- This upright plate separates the oil bay, on its left, from the recess and drive bay of a coiling machine's base.
- In mm: y back from the tool wall's face, z from the ground.
- It reaches from the leg front (y -234) to the back plate (y 834), and up to the table at z 670. Behind y 61 it stands on the floor, at z 30; before that it goes down to z 0 and forms the recess's side.
- On its left face hangs an oil pump, 8 kg full, by two M6 screws at y ±131, z 412.
- A fan blows through it: body 292 square, centre y 308, z 205, four M4 screws on a 308 square. A rib joins the right face at y 460 to 470.
- Cable bush for a 20 hole: y 520, z 644. Earth screw M6: y 800, z 440.
- Whole machine: 3.5 t.
- 40 a year.

Strength asks little here. Even if this plate alone carried the machine, the section beside the fan would see 34,300 N/((1068 - 293) × 16) = 2.8 N/mm².

The 16 mm serve the threads. The pump's M6 holes are threaded 10 deep and drilled 13, and the drill's point goes 1.5 deeper, so 1.5 mm of steel stay closed behind them. One of the two lies beside the open recess, where a through hole would show and let oil out. The fan's M4 screws and the earth screw also find their threads in the plate, without nuts.

It is laser-cut from S235, drilled and tapped, then painted with the welded base. For that the threads are plugged and the earth screw's seat on the right face is masked, as its lug must lie on bare steel. The lower edge has a step of 30 mm at y 61, where the plate changes from standing beside the floor to standing on it.

The fan's opening is 293 square, 0.5 mm wider than its body on each side. It ends 5.5 mm before the rib, so all the air enters the room in front of it.

CAD program (build123d, mm):

```python
"""Left partition, drawn lying flat: x is the machine's y, y is its z, and z runs to the right from the left face.
The comments beside the sizes name the machine's axes."""

from build123d import *

def grid(us, vs):
    return [(u, v) for u in us for v in vs]


def both(size, about=0):
    return (about - size, about + size)


PITCH = {4: 0.7, 5: 0.8, 6: 1, 8: 1.25, 10: 1.5, 12: 1.75, 16: 2, 20: 2.5, 24: 3}
CORE = {4: 3.3, 5: 4.2, 6: 5, 8: 6.8, 10: 8.5, 12: 10.2, 16: 14, 20: 17.5, 24: 21}
BASE_FRONT = -250
BASE_BACK = 850
BASE_H = 700
BASE_PLATE = 16
TOP_PLATE = 30
SKIRT_H = BASE_H - TOP_PLATE
RECESS_Y = 45
FLOOR_Z = 30
REAR_OPENING = (30, 480, 50, 650)  # doorways in the back plate: x, x, z, z on each side of the middle
PUMP_AT, PUMP_SCREWS = (0, 240), grid(both(131), [172])  # y and z of the tank's underside
STRAP_Y = -80
STRAP_RISE = 170
BASE_STRAP = (800, (REAR_OPENING[2] + REAR_OPENING[3]) / 2 + STRAP_Y + STRAP_RISE)  # y and z of the earth screw
FAN_AT = (308, 205)
FAN_CUT = 292
FAN_SCREWS = grid(both(154), both(154))
FAN_ROOM = 0.5  # a side, in the partition's cut-out
DRIVE_DUCT_Y = 520
PUMP_PORT = (DRIVE_DUCT_Y, 644)
GROMMET_D = 20
HIGH = (Align.CENTER, Align.CENTER, Align.MAX)
CUT = Mode.SUBTRACT
FACING = {"+Z": (0, 0, 0), "-Z": (180, 0, 0), "+X": (0, 90, 0), "-X": (0, -90, 0), "+Y": (-90, 0, 0), "-Y": (90, 0, 0)}


def on(side, level, points=((0, 0),)):
    """Places on the face that looks toward side; the points give the other two coordinates in the order x, y, z."""
    k = "XYZ".index(side[1])
    return [Location((*p[:k], level, *p[k:]), FACING[side]) for p in points]


def shifted(points, by):
    return [(u + by[0], v + by[1]) for u, v in points]


def middle(span):
    return (span[0] + span[1]) / 2


def slab(xs, ys, zs, mode=Mode.ADD, radius=0, bevel=0):
    """A rectangle between two x and two y, with round or bevelled corners, extruded between two z."""
    with BuildSketch(Plane.XY.offset(min(zs))) as outline:
        with Locations((middle(xs), middle(ys))):
            Rectangle(abs(xs[1] - xs[0]), abs(ys[1] - ys[0]))
        if radius:
            fillet(outline.vertices(), radius)
        if bevel:
            chamfer(outline.vertices(), bevel)
    extrude(outline.sketch, abs(zs[1] - zs[0]), dir=(0, 0, 1), mode=mode)


def prism(points, span, along="Z", mode=Mode.ADD):
    """An outline of corners (u, v) or (u, v, radius), extruded over a span of the axis."""
    plane = {"X": Plane.YZ.offset(min(span)), "Y": Plane.XZ.offset(-max(span)), "Z": Plane.XY.offset(min(span))}[along]
    extrude(outline_on(plane, points), abs(span[1] - span[0]), dir=plane.z_dir, mode=mode)


def outline_on(plane, points):
    with BuildSketch(plane) as outline:
        Polygon(*[p[:2] for p in points], align=None)
        for p in points:
            if len(p) > 2:
                fillet(outline.vertices().sort_by_distance((p[0], p[1], 0))[0], p[2])
    return outline.sketch


def bored(places, d, depth):
    with Locations(*places):
        Cylinder(d / 2, depth, align=HIGH, mode=CUT)


def tapped(places, size, depth):
    """Blind threads, drilled three pitches deeper."""
    bored(places, CORE[size], depth + 3 * PITCH[size])
    bored(places, size, depth)


INSIDE_Y = (BASE_FRONT + BASE_PLATE, BASE_BACK - BASE_PLATE)


def partition():
    step = RECESS_Y + BASE_PLATE
    prism([(INSIDE_Y[0], 0), (step, 0), (step, FLOOR_Z), (INSIDE_Y[1], FLOOR_Z), (INSIDE_Y[1], SKIRT_H), (INSIDE_Y[0], SKIRT_H)], (0, BASE_PLATE))
    bored(on("-Z", 0, [BASE_STRAP]), 6, BASE_PLATE)


with BuildPart() as plate:
    partition()
    tapped(on("-Z", 0, shifted(PUMP_SCREWS, PUMP_AT)), 6, 10)
    bored(on("-Z", 0, [PUMP_PORT]), GROMMET_D, BASE_PLATE)
    slab(*[both(FAN_CUT / 2 + FAN_ROOM, at) for at in FAN_AT], (0, BASE_PLATE), CUT)
    bored(on("-Z", 0, shifted(FAN_SCREWS, FAN_AT)), 4, BASE_PLATE)

result = plate.part
```
